- The folding grip of a film-winding key on the side of a pocket camera: finger and thumb raise it, turn the key, and lay it flat again.
- Datum: where the key's axis crosses the grip's hinge axis.
- Key spindle: 8 mm across from 1.75 mm below the datum to 1.2 mm above it, then 4.8 mm across up to 3 mm. A 1.6 mm cross hole runs through the datum.
- Hinge pin: a 1.5 x 12 mm spring pin, meant to turn in the spindle.
- Under the grip, 1.3 mm below the datum, a ring-shaped wave washer (8.2 x 12 mm) pushes up with 8 N. It should hold the grip at any angle from 0 to 180 degrees.
- Torque: up to 100 N·mm about the key's axis.
- Room: within 18 mm of the key's axis, so that it doesn't catch on clothing.
- 10,000 a year; handled daily, with damp hands.

Finger and thumb need a broad, thin loop, so the bow is an open D, 24 mm wide, reaching 14.9 mm from the hinge. It is die cast in zinc, which gives the rounded outline and the opening in one shot, and nickel plated against damp hands. Only the pin's hole is drilled.

The body is 2.6 mm thick, and the hinge barrels are 2.6 mm round. Their surface therefore stays 1.3 mm from the hinge axis at every angle, and the barrels rub on a flat ring over the washer through the whole swing.

An 8.7 mm hole clears the spindle's 8 mm head. A half ring in front of it, 1.95 mm wide, ties the two barrels together. At the body's full 2.6 mm it would keep the grip from staying flat at 0 or 180 degrees: it would then lie on the washer too, all on one side of the hinge. About half the washer's push, 4 N at some 3.3 mm, would lift the grip with 13 N·mm, against friction of only 8 x 0.2 x (1.3 + 0.75) = 3.3 N·mm at the barrels and a free pin. The half ring is therefore only 1.2 mm thick, 0.7 mm lower on each face, so that the push meets only the round barrels. But two barrels alone can't press a wave washer reliably: it has 0.5 mm of room below them, and where they stand over its troughs, they hardly touch it. The key's designer is therefore asked for a flat ring of hard stainless steel, 8.2 x 12 x 0.3 mm, between barrels and washer, and for a washer that gives its 8 N in the 0.2 mm left. The ring bends a little between the barrels, but even half the push gives 1.6 N·mm of friction, and the 2.3 g grip needs only 0.2 N·mm to stay where it is put. At full torque each barrel takes 100 / 10.65 = 9.4 N. Over 3 mm at most, that bends the half ring's root beside each barrel, 2 mm wide and 1.2 mm thick, with 9.4 x 3 / 0.48 = 59 N/mm², against some 200 N/mm² that the zinc bears. The 1.5 mm hole would hold the spring pin tight, but the spindle would grip it as well: such a pin is 1.7 to 1.8 mm across when free, too thick to turn freely in a 1.6 mm hole. The grip would move stiffly and could wear the barrels' 0.55 mm walls. A solid 1.5 x 12 mm stainless steel pin therefore takes its place and turns freely in the spindle, held by a drop of glue over each end, where the barrels stand 0.3 mm proud of it.

CAD program (CadQuery, mm):

```python
"""Key bow."""

import cadquery as cq

PIN_TIGHT = 1.5  # for a solid pin, glued over its ends


def mirrored(*corners):
    """The corners and their mirror image about the x axis."""
    return [*corners, *[(c[0], -c[1], *c[2:]) for c in corners[::-1] if c[1]]]


def plate(*corners):
    """A plate through corners (x, y), or (x, y, radius) where they are rounded."""
    body = (
        cq.Workplane("XY", origin=(0, 0, -1.3))
        .polyline([c[:2] for c in corners])
        .close()
        .extrude(2.6)
    )
    for x, y, radius in [c for c in corners if len(c) > 2]:
        corner = cq.selectors.NearestToPointSelector((x, y, 0))
        body = body.edges("|Z").edges(corner).fillet(radius)
    return body


def rod(d, half):
    """A rod along y, centred on the origin."""
    return cq.Workplane("XZ", origin=(0, half, 0)).circle(d / 2).extrude(2 * half)


def cast_key_bow():
    bow = plate(*mirrored((0, 6.3), (1.4, 6.3), (4, 11.5, 1), (10.8, 12, 1.5), (17, 0, 17)))
    hub = cq.Workplane("XY").circle(6.3).extrude(2, both=True)
    window = plate(*mirrored((3.2, 4.6), (5.6, 9, 0.6), (9.2, 9.3, 0.8), (13.6, 0, 13))).cut(hub)
    # the half ring is thinned on both faces, so that only the round barrels are pressed
    web = cq.Workplane("XY").box(14, 14, 1.2)
    relief = cq.Workplane("XY").circle(6.6).extrude(2, both=True).cut(web)
    return (
        bow.cut(window)
        .cut(relief)
        .union(rod(2.6, 6.3))
        .cut(cq.Workplane("XY", origin=(0, 0, -2)).circle(8.7 / 2).extrude(4))
    )


casting = cast_key_bow()

result = casting.cut(rod(PIN_TIGHT, 6.3))
```
